Rain must be kept out of a camera housing that stands on a robot's clear lid. The housing is open underneath, and its rim has a groove for a seal.

- Groove: 3.6 mm wide and 2 mm deep.
- Its centreline is a symmetrical trapezium: 67.2 mm wide in front, 124.4 mm behind and 76.4 mm from front to back, with R3 corners.
- The rim beside the groove bears directly on the flat lid, and must go on doing so: it takes the moment of the lid's hinges.
- Four screws inside the ring draw the housing down.
- The seal has to stay in the groove while the housing is turned over and fitted.
- Outdoors, in sun and frost.
- 50 a year.

Since the rim must touch the lid, the seal has to give way fully and not hold the housing up. A soft closed-cell foam does that, and water can't soak through it as through open cells.

The strip is 3 mm thick in a groove 2 mm deep, so it is squeezed by a third when the rim meets the lid. It is 3 mm wide, which leaves 0.3 mm on each side to spread into. Its section of 9 mm² has to fit into 7.2 mm². Foam can do that; solid rubber can't be compressed so, and would lift the rim.

The ring is cut in one piece by laser from adhesive-backed sheet. There is no joint to leak, no tool to pay for, and the adhesive holds it while the housing is turned over. It follows the groove's trapezium with the same centreline. The screws lie inside it, so water that passes the rim still meets the seal before their holes.

The model, in FreeCAD:

```python
"""Head gasket. Closed-cell EPDM, squeezed by a third in the head's groove; the rim bears on the lid beside it and takes the hinges' moment."""

import math
import FreeCAD as App
import Part
from FreeCAD import Vector

DECK_L = 600
DECK_Y = -20
FRONT, REAR = DECK_Y - DECK_L / 2, DECK_Y + DECK_L / 2

REAR_WALL_IN = 2
LID_Z = 485
LID_SLOPE = 7.2
LID_T = 6
LID = App.Placement(Vector(0, FRONT, LID_Z), App.Rotation(Vector(1, 0, 0), LID_SLOPE))
REAR_OUT = REAR - REAR_WALL_IN


def height(plane, y):
    """Of a plane that slopes with the lid, above the floor at y."""
    return plane.Base.z + (y - plane.Base.y) * math.tan(math.radians(LID_SLOPE))


HEAD_FRONT = 188
HEAD_FRONT_W = 72
HEAD_REAR_W = 140
HEAD_L = REAR_OUT - HEAD_FRONT
HEAD_WALL = 7
HEAD_GASKET = (3, 3)
GROOVE_BACK = 10.7
GROOVE_R = 3
Z = Vector(0, 0, 1)
HEAD_FLANK = Vector((HEAD_REAR_W - HEAD_FRONT_W) / 2, HEAD_L, 0).normalize()


def head_band(width):
    """Runs round the head's rim, in the lid's axes."""
    seat = LID * App.Placement(Vector(0, 0, LID_T), App.Rotation())
    spread = HEAD_FLANK.x / HEAD_FLANK.y
    half = []
    for y in (HEAD_FRONT + HEAD_WALL / 2, REAR_OUT - GROOVE_BACK):
        x = HEAD_FRONT_W / 2 + (y - HEAD_FRONT) * spread - HEAD_WALL / 2 / HEAD_FLANK.y
        half.append(Vector(x, seat.inverse().multVec(Vector(0, y, height(seat, y))).y, 0))
    points = half + [Vector(-p.x, p.y, 0) for p in half[::-1]]
    middle = Part.Face(Part.makePolygon(points + points[:1]))
    # the corner arcs are centred on the corners of the core
    core = middle.makeOffset2D(-GROOVE_R)
    return core.makeOffset2D(GROOVE_R + width / 2).cut(core.makeOffset2D(GROOVE_R - width / 2))


band = head_band(HEAD_GASKET[0])
gasket = band.extrude(Z * HEAD_GASKET[1])

result = gasket
Part.show(result)
```
